Design the pinion that turns a robot's base axis. It sits on a servo motor's shaft, 22 mm across, with a 6 mm key whose back is 13.5 mm from the axis. Measured from the motor's mounting face, the shaft's shoulder is at 8 mm and its end at 55 mm, where there is an M6 thread.

It drives an 80-tooth spur gear of module 2 with a 20° pressure angle, on an axis 104 mm away. That gear's teeth lie between 31 and 49 mm from the same face. The housing leaves a round space 58 mm across and 64 mm high.

The motor gives up to 21.5 N m in both directions and turns at up to 3,000 rpm, with frequent reversals. The gears run in grease. 150 a year.

Centre distance and mating gear fix the teeth: 2 × 104 / 2 − 80 = 24. The tip circle is then 52 mm, inside the 58 mm space.

The teeth are 22 mm wide, 2 mm more than the mating gear at each side, so the full 18 mm stays in mesh if the heights vary. At 21.5 N m the tooth force is 21.5 / 0.024 = 896 N, and bending at the root about 896 / (18 × 2 × 0.34) = 73 MPa. Reversals and wear ask for a hard surface on a tough core, hence 16MnCr5, hobbed and case hardened. The bore is ground afterwards, because hardening moves it.

Plain hubs of 38 mm carry the bore to both sides of the teeth, with 5.2 mm of metal over the keyway. The whole pinion is 48 mm long. From the shoulder it ends 1 mm past the shaft, so a washer and the M6 screw clamp the pinion and not the shaft's end.

The part in CadQuery (millimetres):

```python
"""Pinion of the base axis, J1. Its z = 0 is the end on the shaft's shoulder, 8 mm from the motor's mounting face, and z points away from the motor."""

import math
import cadquery as cq

KEY_PLAY = 0.3  # over the back of a key
GEAR_MODULE = 2
PINION_TEETH = 24
SHAFT, KEY, KEY_TOP = 22, 6, 13.5


def polar(r, angle):
    return r * math.cos(math.radians(angle)), r * math.sin(math.radians(angle))


def flank(module, teeth, backlash, root):
    """Points (radius, angle from the tooth's middle) up a 20 degree involute."""
    pitch_r = module * teeth / 2
    base, involute = pitch_r * math.cos(math.radians(20)), lambda a: math.tan(a) - a
    half = (math.pi * module / 2 - backlash) / (2 * pitch_r) + involute(math.radians(20))
    start = max(base, root)
    radii = [start + (pitch_r + module - start) * k / 4 for k in range(5)]
    return [(r, math.degrees(half - involute(math.acos(base / r)))) for r in radii]


BACKLASH = 0.08


def tooth_gaps(teeth, start, end):
    """The gaps between the teeth, the first tooth with its middle on +x."""
    root, step = GEAR_MODULE * (teeth / 2 - 1.25), 360 / teeth
    side = flank(GEAR_MODULE, teeth, BACKLASH, root)
    (low_r, low_a), (tip_r, tip_a) = side[0], side[-1]
    gap = (
        cq.Workplane("XY", origin=(0, 0, start))
        .moveTo(*polar(tip_r, tip_a))
        .spline([polar(r, a) for r, a in side[-2::-1]], includeCurrent=True)
        .lineTo(*polar(root, low_a))
        .lineTo(*polar(root, step - low_a))
        .lineTo(*polar(low_r, step - low_a))
        .spline([polar(r, step - a) for r, a in side[1:]], includeCurrent=True)
        .lineTo(*polar(tip_r + 3, step - tip_a))
        .lineTo(*polar(tip_r + 3, tip_a))
        .close()
        .extrude(end - start)
        .val()
    )
    return cq.Workplane("XY").polarArray(0, 0, 360, teeth).eachpoint(lambda loc: gap.moved(loc))


PINION_LONG = 48
PINION_FACE = (21, 43)
HUB_R = 38 / 2
TIP_R = GEAR_MODULE * (PINION_TEETH + 2) / 2
BORE_R = SHAFT / 2
CHAMFER = 0.5

blank = (
    cq.Workplane("XZ")
    .polyline([
        (HUB_R - CHAMFER, 0),
        (HUB_R, CHAMFER),
        (HUB_R, PINION_FACE[0]),
        (TIP_R, PINION_FACE[0]),
        (TIP_R, PINION_FACE[1]),
        (HUB_R, PINION_FACE[1]),
        (HUB_R, PINION_LONG - CHAMFER),
        (HUB_R - CHAMFER, PINION_LONG),
        (BORE_R + CHAMFER, PINION_LONG),
        (BORE_R, PINION_LONG - CHAMFER),
        (BORE_R, CHAMFER),
        (BORE_R + CHAMFER, 0),
    ])
    .close()
    .revolve(360, (0, 0), (0, 1))
)
keyway = cq.Workplane("XY").box(KEY_TOP + KEY_PLAY, KEY, PINION_LONG, centered=(False, True, False))

pinion = blank.cut(tooth_gaps(PINION_TEETH, *PINION_FACE)).cut(keyway)

result = pinion
```
